I need the piece that joins a back-frame tube to the hip fork of an air-powered training suit. The tube is 28 mm outside with a 1.5 mm wall. Two 11.9 mm pins cross it square to its axis, 22 mm apart; take the point midway between them as datum. The tube ends 19 mm below the datum. The fork's two flat cheeks lie 17 mm either side of the tube's axis, square to the pins, and are screwed to the pins' ends. A plastic rope keeper leans on a flat face 22 mm below the datum; nothing may reach lower.

An air muscle loads the tube with 1.7 kN along a line 38 mm from the tube's axis, in the plane square to the pins. The suit is worn indoors, under cloth, against sweat. We need 200 a year.

The offset pull makes 1.7 kN × 38 mm = 65 N m. Over 22 mm of pin pitch that is 2.9 kN across each pin, about 3.1 kN with its share of the direct pull. Even if the block's two 2.9 mm walls took this alone, the 12 mm holes would see about 45 MPa, so aluminium 6061 is ample.

The block is an octagon 34 mm across flats: two flats meet the cheeks, and a square's corners would only add weight. It is 44 mm long. Its blind socket, 28.25 mm wide and 41 mm deep, leaves room for adhesive round the drawn tube and a 3 mm floor on which the tube stops. That floor is also the keeper's flat. A 0.5 mm chamfer leads the tube in.

At 200 a year it is milled from a block in two set-ups. The pin holes are drilled in a jig, which keeps them parallel, and the block is anodised against sweat.

The part in OpenSCAD (millimetres):

```openscad
// Knee block.

$fn = 96;

LEAD_IN = 0.5;
RAW_PLAY = 0.25;  // round a drawn tube
TUBE_D = 28;
BLOCK_W = 34;
BLOCK_L = 44;
SOCKET_DEPTH = 41;
BOLT_PITCH = 22;
SOCKET_D = TUBE_D + RAW_PLAY;
KNEE_PIN_D = 12;
HALF = BLOCK_W / 2;  // half the width across the flats
SIDE_ON = [90, 0, 0];  // turns a cylinder to lie along Y
eps = 0.01;

// The block's section; a square's corners would only add weight.
module octagon() {
    rotate(180 / 8)
        circle(r = HALF / cos(180 / 8), $fn = 8);
}

// The tube's socket, with its lead-in, down from the origin.
module socket() {
    r = SOCKET_D / 2;
    rotate_extrude()
        polygon([
            [0, -SOCKET_DEPTH],
            [r, -SOCKET_DEPTH],
            [r, -LEAD_IN],
            [r + LEAD_IN + eps, eps],
            [0, eps]
        ]);
}

difference() {
    linear_extrude(height = BLOCK_L, center = true)
        octagon();

    translate([0, 0, BLOCK_L / 2])
        socket();

    for (z = [-BOLT_PITCH / 2, BOLT_PITCH / 2])
        translate([0, 0, z])
            rotate(SIDE_ON)
                cylinder(d = KNEE_PIN_D, h = 2 * BLOCK_W, center = true);
}
```
